- Forms one long side of a slide's box and the outer edge of a slot in its top. The same piece must fit left and right.
- Datum: box centreline, box mid-length (y = 0), machine base.
- Inside: rail and end housings, side faces at x 30, housing tops at 66.5. M3 threads at y ±100, height 6, and y ±235, height 55.
- Ends: plates 494 mm apart, 66 mm wide, 68 mm high, with 2.5 mm top corners.
- Slot: a leg reaching x 21.5 moves along it. A still strip below, top at height 66, reaches x 23.5 and must be overlapped, not touched.
- Outside: three plates at y -175, 0 and 175, height 48, each with two M3 screws 34 mm apart. A pipe thread 9.7 mm in diameter may poke through behind each.
- Light suction inside; cleanroom.
- 600 a year.

A constant section nearly half a metre long, 600 times a year, suits an extrusion. 6063-T6 extrudes thin walls cleanly and anodises well.

The section is an angle. A 3 mm wall fills the space between rail and end-plate edge, and gives the side plates' M3 screws six turns of thread. A 1.5 mm lip rests on the housings and reaches in to x 22. That leaves the moving leg 0.5 mm, overlaps the strip by 1.5 mm, and stays 0.5 mm above it. The outer corner follows the end plates' 2.5 mm radius.

All holes are symmetric about mid-length, so turning the piece end for end makes it the other side. The port openings are 11 mm, clear of the pipe thread. Fixing holes are countersunk to keep the side flat.

It is sawn to 493.6 mm, 0.2 mm short at each end, so saw tolerance never holds the end plates off.

CAD program (CadQuery, mm):

```python
"""Side cover. Alike for both sides: its holes are symmetric about its middle.

Drawn as the right side's, with x = 0 on its outside, 33 from the box's centreline; y and z are measured as in the box.
"""

import cadquery as cq

CLEAR = {3: 3.4, 4: 4.5, 5: 5.5, 6: 6.4}
SINK_D = 6.8  # takes an ISO 10642 M3 head
SIDES = (-1, 1)
LENGTH = 500
BODY_W = 66
BODY_H = 68
PLATE_T, CORNER_R = 3, 2.5  # thickness of the plates at the box's ends; radius of its long top edges
SKIRT = 0.5  # only the rail stands on the base
WALL, LIP_T, LIP_R = 3, 1.5, 0.5  # the side cover's section
DECK = BODY_H - LIP_T  # top of both housings
SLOT_X, SLOT_W = 17.5, 9
SAWN_GAP = 0.2  # at the ends of the sawn covers
COVER_L = LENGTH - 2 * (PLATE_T + SAWN_GAP)
PORT_Y, PORT_Z = (-175, 0, 175), 48  # from the middle of the box
PORT_D = 11  # clears the fitting's thread, which stands up to 2.4 through its plate when tight
PORT_SCREW_Y = 17
COVER_END_SCREW, COVER_RAIL_SCREW = (235, 55), (100, 6)  # y from the middle, z
COVER_PORTS = [(y, PORT_Z) for y in PORT_Y]
COVER_TAP_D = 3
COVER_TAPS = [(y + way * PORT_SCREW_Y, PORT_Z) for y in PORT_Y for way in SIDES]
COVER_SINKS = [(way * y, z) for y, z in (COVER_END_SCREW, COVER_RAIL_SCREW) for way in SIDES]

lip = SLOT_X + SLOT_W / 2 - BODY_W / 2

cover = (
    cq.Workplane("XZ", origin=(0, COVER_L / 2, 0))
    .polyline([(0, SKIRT), (0, BODY_H), (lip, BODY_H), (lip, DECK), (-WALL, DECK), (-WALL, SKIRT)])
    .close()
    .extrude(COVER_L)
)
cover = cover.edges("|Y and >X and >Z").fillet(CORNER_R)
cover = cover.edges(cq.selectors.NearestToPointSelector((-WALL, 0, DECK))).fillet(LIP_R)
cover = cover.edges("|Y and <X").fillet(LIP_R)

# holes, from the outside
cover = (
    cover.copyWorkplane(cq.Workplane("YZ"))
    .pushPoints(COVER_PORTS)
    .hole(PORT_D)
    .pushPoints(COVER_TAPS)
    .hole(COVER_TAP_D)
    .pushPoints(COVER_SINKS)
    .cskHole(CLEAR[3], SINK_D, 90)
)

result = cover
```
